A heavy-lift drone of up to 270 kg stands on two skids. This leg joins the left skid to the rear left corner of the waist frame. Datum: floor z = 0, hub at x = y = 0, x aft, y to the right, in mm.

- Skid: 40 mm tube along x, axis at y = −600, z = 20. The leg's axis meets it at x = 670.
- Corner block: flat underside at z = 741. The leg's axis ends there at x = 519.6, y = −300.
- A cross tube meets the leg at z = 375, a brace 105 mm further down the leg, and a side rail at z = 418.
- All neighbours are 6061 aluminium.
- Normal touchdown: 2.7 kN upward at the skid, no friction, no yielding.
- Hard touchdown: 5.4 kN upward with 1.6 kN inward, no break.
- Outdoors, on wet ground. 40 a year.

The skid stands outboard and aft of the waist, so the upward push bends the leg. From the skid to the brace the lever is 121 mm, and 2.7 kN gives 327 N·m.

The neighbours are 6061, so I weld a 6061-T6 tube between them. Beside a weld it yields at about 110 MPa. A 38 × 4.5 mm tube has a section modulus of 3,560 mm³ and sees 92 MPa in bending plus 5 along its length. With a 3 mm wall bending alone would reach 122. In the hard touchdown the inward friction relieves the leg, and the stress is about 109 MPa.

The tube is sawn from stock. The top is cut level to sit flat under the corner block, and the foot is notched to the 40 mm skid. Cross tube, brace and rail are notched to the leg, so it needs no other cuts. A 3 mm hole lets the air out while the ends are welded shut.

The model, in build123d:

```python
"""Rear left leg. It lies along X, with its origin where its axis meets the skid's, not at the brief's datum."""

import math
from typing import NamedTuple
from build123d import *

ARM_ANGLES = (30, 90, 150, 210, 270, 330)
SKID_D, SKID_WALL, SKID_Y = 40, 2.5, 600
SKID_NOSE_X = -1030
SKID_TAIL_X = 882
FRONT_FOOT_X, REAR_FOOT_X = -745, 670
LEG_TUBE = (38, 4.5)
RAIL = 32
WAIST_Z, WAIST_Y = 773, 300  # the split between landing frame and ring frame
WAIST_X = WAIST_Y / math.tan(math.radians(ARM_ANGLES[0]))
VENT_D = 3  # lets the air out of a tube while it is welded shut
DOWN = (Align.CENTER, Align.CENTER, Align.MAX)


def facing(way, at):
    """The plane that looks along +X, -X, +Y, -Y, +Z or -Z from that coordinate."""
    normal = Vector(*(int(way[0] + "1") * (way[1] == axis) for axis in "XYZ"))
    return Plane(Vector(*(at * (way[1] == axis) for axis in "XYZ")), x_dir=(0, 1, 0) if way[1] == "X" else (1, 0, 0), z_dir=normal)


def spots_on(way, at, spots):
    """Places on that plane. A spot gives the two other coordinates, in the order x, y, z."""
    plane, k = facing(way, at), "XYZ".index(way[1])
    return [Plane((*spot[:k], at, *spot[k:]), plane.x_dir, plane.z_dir).location for spot in spots]


def drill(way, at, spots, d, depth):
    with Locations(*spots_on(way, at, spots)):
        Cylinder(d / 2, depth, align=DOWN, mode=Mode.SUBTRACT)


class Member(NamedTuple):
    """A frame tube from a to b. It is sawn off at planes (point, outward normal) and notched to the tubes it meets."""

    a: Vector
    b: Vector
    section: tuple  # (d, wall) or (w, h, wall, r)
    up: tuple = (0, 0, 1)
    sawn: tuple = ()
    notched: tuple = ()

    @property
    def plane(self):
        along = (self.b - self.a).normalized()
        return Plane(self.a, along, Vector(self.up) - along * along.dot(Vector(self.up)))

    @property
    def place(self):
        return self.plane.location

    @property
    def length(self):
        return (self.b - self.a).length

    def at_height(self, z):
        return self.a + (self.b - self.a) * ((z - self.a.Z) / (self.b.Z - self.a.Z))


def section_of(member, hollow=True):
    """The tube's section, square to its own X."""
    with BuildSketch(Plane.YZ) as section:
        if len(member.section) == 2:
            d, wall = member.section
            Circle(d / 2)
            if hollow:
                Circle(d / 2 - wall, mode=Mode.SUBTRACT)
        else:
            w, h, wall, r = member.section
            RectangleRounded(w, h, r)
            if hollow:
                RectangleRounded(w - 2 * wall, h - 2 * wall, r - wall, mode=Mode.SUBTRACT)
    return section.sketch.face()


def frame_tube(member, vent=True):
    """Adds the member, along X from its end a, to the part being built."""
    own, spare = member.place.inverse(), 80
    extrude(Pos(-spare, 0, 0) * section_of(member), member.length + 2 * spare, dir=(1, 0, 0))
    for point, normal in saw_planes(member):
        split(bisect_by=Plane(point, z_dir=normal), keep=Keep.BOTTOM)
    for other in member.notched:
        room = Solid.extrude(Pos(-spare, 0, 0) * section_of(other, hollow=False), (other.length + 2 * spare, 0, 0))
        add(own * other.place * room, mode=Mode.SUBTRACT)
    if vent:
        drill("-Z", -underside(member), [(vent_x(member), 0)], VENT_D, underside(member))


def saw_planes(member):
    """Both end cuts in the member's own frame; square where no plane is given."""
    ends = [(Vector(0, 0, 0), Vector(-1, 0, 0)), (Vector(member.length, 0, 0), Vector(1, 0, 0))]
    for point, normal in member.sawn:
        p = member.plane.to_local_coords(Vector(point))
        n = member.plane.to_local_coords(Vector(point) + Vector(normal)) - p
        ends[n.X > 0] = (Vector(p.dot(n) / n.X, 0, 0), n.normalized())
    return ends


def underside(member):
    return member.section[len(member.section) == 4] / 2


def vent_x(member):
    return round(member.length * (0.3 if member.length > 300 else 0.5))


def skid_axis(side):
    return Member(Vector(SKID_NOSE_X, side * SKID_Y, SKID_D / 2), Vector(SKID_TAIL_X, side * SKID_Y, SKID_D / 2), (SKID_D, SKID_WALL))


def leg(end, side):
    """end: -1 at the nose, 1 at the tail; side: -1 left, 1 right."""
    foot = Vector(FRONT_FOOT_X if end < 0 else REAR_FOOT_X, side * SKID_Y, SKID_D / 2)
    top = Vector(end * WAIST_X, side * WAIST_Y, WAIST_Z - RAIL)
    return Member(foot, top, LEG_TUBE, sawn=((top, (0, 0, 1)),), notched=(skid_axis(side),))


member = leg(1, -1)

with BuildPart() as tube:
    frame_tube(member)

result = tube.part
```
